A reaction wheel in a spacecraft exhibit spins at 3,850 rpm with its axis tilted 45° to the deck, and this part holds its motor. The deck has two M3 threads 16 mm apart; measured from the point midway between them, the centre of the motor's mounting face lies 33.5 mm forward and 20.7 mm up, and the face looks up and back over the screws. The motor is 27.9 mm across, with M3 threads 3 mm deep on crossed pitches of 16 and 19 mm and a shaft end up to 6 mm wide to be kept free. Its 75 g flywheel, 40 mm across, occupies 7 to 19 mm above the mounting face. Drive torque peaks at 0.04 N m, eight brackets are needed a year, and a driver must reach the deck screws with the wheel fitted.

Torque and weight are small, so the angle and access to the screws shape this part. One strip of 2.28 mm sheet with a single 45° bend gives both faces. I choose 5052, which bends without cracking at a 3 mm inside radius; laser and brake need no tool of their own.

The strip is 30 mm wide, and its upper end is rounded to 15 mm radius round the 27.9 mm motor. Four 3.4 mm holes match the crossed pitches, and a 6.5 mm hole clears the shaft end. An M3 × 5 screw passes the sheet and enters the motor by 2.7 mm, short of its 3 mm thread.

The foot reaches back 24 mm from the corner, with its two holes 16 mm back. There the flywheel's nearest edge, seen from above, stays about 4 mm clear of the 5.5 mm screw heads, so a straight driver passes it.

CAD program (CadQuery, mm):

```python
"""Wheel bracket. The origin is the corner where the undersides of foot and slope would meet without the bend's radius,
16 mm forward of the point midway between the deck screws; y points forward and z up."""

import math
import cadquery as cq

WHEEL_SKEW = 45
BRACKET_T, BRACKET_W, BRACKET_FOOT, BRACKET_UP, BRACKET_BEND, BRACKET_SCREWS = 2.28, 30, 24, 27, 3, (8, -16)
OUTRUNNER_HOLES = (16, 19)
CLEARANCE = {2: 2.4, 2.5: 2.9, 3: 3.4, 4: 4.5, 5: 5.5, 6: 6.6}

BRACKET_SLOPE = cq.Plane(
    origin=(0, 0, 0),
    xDir=(1, 0, 0),
    normal=(0, -math.sin(math.radians(WHEEL_SKEW)), math.cos(math.radians(WHEEL_SKEW))),
)
BRACKET_SETBACK = (BRACKET_BEND + BRACKET_T) * math.tan(math.radians(WHEEL_SKEW / 2))

foot = (
    cq.Workplane("XY")
    .moveTo(0, -(BRACKET_FOOT + BRACKET_SETBACK) / 2)
    .rect(BRACKET_W, BRACKET_FOOT - BRACKET_SETBACK)
    .pushPoints([(s * BRACKET_SCREWS[0], BRACKET_SCREWS[1]) for s in (1, -1)])
    .circle(CLEARANCE[3] / 2)
    .extrude(BRACKET_T)
)

bend = (
    cq.Workplane("XZ", origin=(0, -BRACKET_SETBACK, 0))
    .moveTo(0, BRACKET_T / 2)
    .rect(BRACKET_W, BRACKET_T)
    .revolve(WHEEL_SKEW, (0, BRACKET_BEND + BRACKET_T, 0), (1, BRACKET_BEND + BRACKET_T, 0))
)

slope = (
    cq.Workplane(BRACKET_SLOPE)
    .moveTo(-BRACKET_W / 2, BRACKET_SETBACK)
    .lineTo(BRACKET_W / 2, BRACKET_SETBACK)
    .lineTo(BRACKET_W / 2, BRACKET_UP)
    .threePointArc((0, BRACKET_UP + BRACKET_W / 2), (-BRACKET_W / 2, BRACKET_UP))
    .close()
    .pushPoints([
        (OUTRUNNER_HOLES[0] / 2, BRACKET_UP),
        (-OUTRUNNER_HOLES[0] / 2, BRACKET_UP),
        (0, BRACKET_UP + OUTRUNNER_HOLES[1] / 2),
        (0, BRACKET_UP - OUTRUNNER_HOLES[1] / 2),
    ])
    .circle(CLEARANCE[3] / 2)
    .pushPoints([(0, BRACKET_UP)])
    .circle(6.5 / 2)
    .extrude(BRACKET_T)
)

result = foot.union(bend).union(slope)
```
